This ring locks a round meter on to its outdoor wall socket. Datum: the plane where the meter seats, on the common axis.

In front lies the meter's rim, 176.5 across and 12 thick. Behind is the socket's flange, 172 across, with a 45 degree cone on its back starting 4.7 behind the datum. Conduit hubs begin 14.7 behind it. The ring should stay on the socket when open, let the rim past by hand, and pull the meter down as it closes. A 400 N pull on the meter must not free it.

A steel latch tongue, 13 wide, bridges the opening from inside. Two 2 mm rivets, 15 and 19 degrees from the opening's middle, hold it on one side. On the other, its 8 mm wide hook catches 10.5 degrees from the middle, standing outward. The rivets may not stand proud of the ring's outside. 50,000 a year.

Opening by hand sets the material. To let the 176.5 rim past its front lip, the ring spreads 19 mm at its split. Aluminium 6061-T6, 0.8 mm thick, does this with an estimated 30 N; steel of the same section would need nearly three times as much.

The section is a channel, 185 mm outside, the same all round, so it is roll-formed and curled to a hoop. The back lip reaches 2 mm behind the flange, which keeps the open ring captive. The front lip covers the rim by 3. Squeezed shut, the back lip climbs the cone, centres the ring and draws the meter down. Both lips flare by 10 degrees.

The ends stand 6.4 apart and are mitred at 45 degrees across the lips. A window of 15 x 11 takes the hook. The rivet holes are countersunk from outside, so the rivets finish flush. The finish is anodising.

The model, in FreeCAD:

```python
"""Ring. Unlatched, it is spread 19 at its split, with about 30 N, to let the meter's rim past its front lip.
The origin is on the axis, at the middle of the web: with the ring latched, 3 in front of the plane where the meter seats. +z points to the front."""

import FreeCAD as App
import Part
from FreeCAD import Vector
from math import cos, radians, sin, tan

RING_R = 92.5
RING_LIP = 7.3
RING_CORNER = 2.8
RING_GAP = 6.4
RING_MITRE = 3
RING_WEB, RING_T, RING_BACK_LIP, LIP_SLOPE = 17.5, 0.8, 8.5, 10  # latched, it is tight on flange and meter's rim
HOOK_AT = 10.5
TONGUE_T = 0.5
CATCH_L, CATCH_W, CATCH_R = 15, 11, 1.5  # the window in which the barb catches
RIVETS = (-19, -15)
RIVET_HOLE = 2.1
RIVET_SINK = 3
BACK_LIP_H = RING_WEB / 2 + (RING_BACK_LIP - RING_T / 2) * tan(radians(LIP_SLOPE)) + RING_T / 2 * cos(radians(LIP_SLOPE))
CATCH_Y = RING_R * sin(radians(HOOK_AT)) - 2 * TONGUE_T + CATCH_L / 2


def strip(points, radii, thickness):
    """Section of a bent strip, from the corners of its middle line and its inside radii."""
    points = [Vector(x, 0, z) for x, z in points]
    ways = [(b - a).normalize() for a, b in zip(points, points[1:])]
    normals = [Vector(way.z, 0, -way.x) for way in ways]  # to the outside of the bends
    sides, starts, ends = [], [], []
    for side in (-thickness / 2, thickness / 2):
        edges = []
        at = points[0] + normals[0] * side
        starts.append(at)
        for corner, radius, before, after in zip(points[1:], radii, normals, normals[1:]):
            middle = (before + after).normalize()
            bend = radius + thickness / 2
            centre = corner - middle * (bend / middle.dot(before))
            a, b, c = [centre + normal * (bend + side) for normal in (before, middle, after)]
            edges += [Part.makeLine(at, a), Part.Arc(a, b, c).toShape()]
            at = c
        ends.append(points[-1] + normals[-1] * side)
        edges.append(Part.makeLine(at, ends[-1]))
        sides.append(edges)
    inside, outside = sides
    return Part.Face(Part.Wire(inside + [Part.makeLine(*ends)] + outside[::-1] + [Part.makeLine(*starts)]))


def ring_line():
    """Middle line and inside radii of a flared channel, open inward: closing on the flange's cone, it centres itself and draws the meter down."""
    web = RING_R - RING_T / 2
    back, front = [(RING_R - lip, side * (RING_WEB / 2 + (lip - RING_T / 2) * tan(radians(LIP_SLOPE)))) for lip, side in ((RING_BACK_LIP, -1), (RING_LIP, 1))]
    return [back, (web, -RING_WEB / 2), (web, RING_WEB / 2), front], [RING_CORNER - RING_T] * 2


def split_edge():
    """One end of the ring in plan, from outside in: square across the web, then mitred."""
    knee = RING_R - RING_MITRE
    return [(RING_R + RING_MITRE, RING_GAP / 2), (knee, RING_GAP / 2), (knee - RING_BACK_LIP, RING_GAP / 2 + RING_BACK_LIP)]


ring = strip(*ring_line(), RING_T).revolve(Vector(0, 0, 0), Vector(0, 0, 1), 360)

outline = split_edge() + [(x, -y) for x, y in reversed(split_edge())]
outline = [Vector(x, y, -BACK_LIP_H) for x, y in outline]
split = Part.Face(Part.makePolygon(outline + outline[:1])).extrude(Vector(0, 0, 2 * BACK_LIP_H))
ring = ring.cut(split)

window = Part.makeBox(RING_LIP, CATCH_L, CATCH_W, Vector(RING_R - RING_LIP, CATCH_Y - CATCH_L / 2, -CATCH_W / 2))
window = window.makeFillet(CATCH_R, [e for e in window.Edges if e.BoundBox.XLength > RING_LIP / 2])
ring = ring.cut(window)

# the 90 degree sink is RIVET_SINK wide at RING_R and widens on outward
hole = Part.makeCylinder(RIVET_HOLE / 2, RING_CORNER, Vector(RING_R, 0, 0), Vector(-1, 0, 0))
sink = Part.makeCone(0, RIVET_SINK, RIVET_SINK, Vector(RING_R - RIVET_SINK / 2, 0, 0), Vector(1, 0, 0))
rivet = hole.fuse(sink)
for angle in RIVETS:
    ring = ring.cut(rivet.rotated(Vector(0, 0, 0), Vector(0, 0, 1), angle))

result = ring
Part.show(result)
```
